A tailless model aircraft of 540 mm span needs something at each wing tip to keep it pointing forward.

- Datum: leading edge of the tip section; distances aft, and up or down as in flight.
- The tip section is 170 mm long and up to 16 mm thick. The fin is fixed flat against its end.
- The section's underside lies 6 mm below the datum at 34 mm aft, and 1 mm above it at 133 mm aft. The aircraft lands on that side, so nothing may hang below it.
- The control surface beside the fin starts 133 mm aft and must swing freely.
- The aircraft balances 62 mm ahead of the datum.
- It flies at up to 15 m/s, and the tips strike grass.
- 800 a year, the same piece for both tips.

The fin works by its area times its distance behind the balance point, so I sweep it back. It is 159 mm long and 68 mm high above the tip's leading edge, with about 7,100 mm² of area. The middle of that area lies 149 mm behind the balance point.

The lower edge follows the wing's underside in two arcs back to 133 mm, where the control surface begins. Nothing hangs below to catch the grass, and the end of the wing section gives a broad face for glue.

EPP foam sheet, 6 mm thick, bends when a tip strikes and comes back. A flat outline with no holes suits a steel-rule die: one stroke makes a fin. The corners are rounded by 2 mm or more. Both faces are flat, so one shape serves either tip.

CAD program (CadQuery, mm):

```python
"""Fin."""

import cadquery as cq

PLAIN, EQUIPMENT = -1, 1
FIN_T = 6
TIP_CHORD = 170
SWEEP = 180  # of the tip's leading edge behind the nose
WASHOUT = 6  # the tip's leading edge stands so far off the root's plane: 2 degrees
TIP_FACES = {EQUIPMENT: 7.5, PLAIN: -9.5}
SECTION = [(0, 0), (0, 0.62), (0.07, 1.2), (0.38, 1.25), (0.65, 0.56), (1, 0.12)]  # Bezier poles of either face, in shares of chord and height
HINGE_SHARE = 0.78
FIN_CROWN = (0.02, 0.08, 0.2, 0.5, HINGE_SHARE)  # shares of the tip chord at which the edge meets the wing's face
FIN_CORNERS = [(340, -63, 2), (243, -47, 32), (177, 7, 2.5)]


def mix(a, b, share):
    return a + (b - a) * share


def blossom(points, steps):
    """De Casteljau's construction, with a parameter of its own for each step."""
    for t in steps:
        points = [mix(a, b, t) for a, b in zip(points, points[1:])]
    return points[0]


def parameter(share):
    """The section's parameter at that share of the chord."""
    low, high = 0, 1
    for _ in range(40):
        t = (low + high) / 2
        low, high = (t, high) if blossom([u for u, _ in SECTION], [t] * 5) < share else (low, t)
    return t if 0 < share < 1 else share


def tip_skin(share, face=EQUIPMENT):
    steps = [parameter(share)] * 5
    aft = blossom([SWEEP + u * TIP_CHORD for u, _ in SECTION], steps)
    z = blossom([h * TIP_FACES[face] + WASHOUT * (1 - u) for u, h in SECTION], steps)
    return aft, z


def make_fin():
    """Flat: x aft of the aircraft's nose, y down as in flight, toward the underside (EQUIPMENT). The datum, the tip's leading edge, lies at (180, 6)."""
    crown = [tip_skin(share) for share in FIN_CROWN]
    fin = (
        cq.Workplane("XY")
        .moveTo(*crown[0])
        .threePointArc(crown[1], crown[2])
        .threePointArc(crown[3], crown[4])
        .polyline([c[:2] for c in FIN_CORNERS], includeCurrent=True)
        .close()
        .extrude(FIN_T)
    )
    for aft, z, radius in [(*crown[-1], FIN_CORNERS[0][2]), *FIN_CORNERS]:
        corner = cq.selectors.NearestToPointSelector((aft, z, FIN_T / 2))
        fin = fin.edges("|Z").edges(corner).fillet(radius)
    return fin


result = make_fin()
```
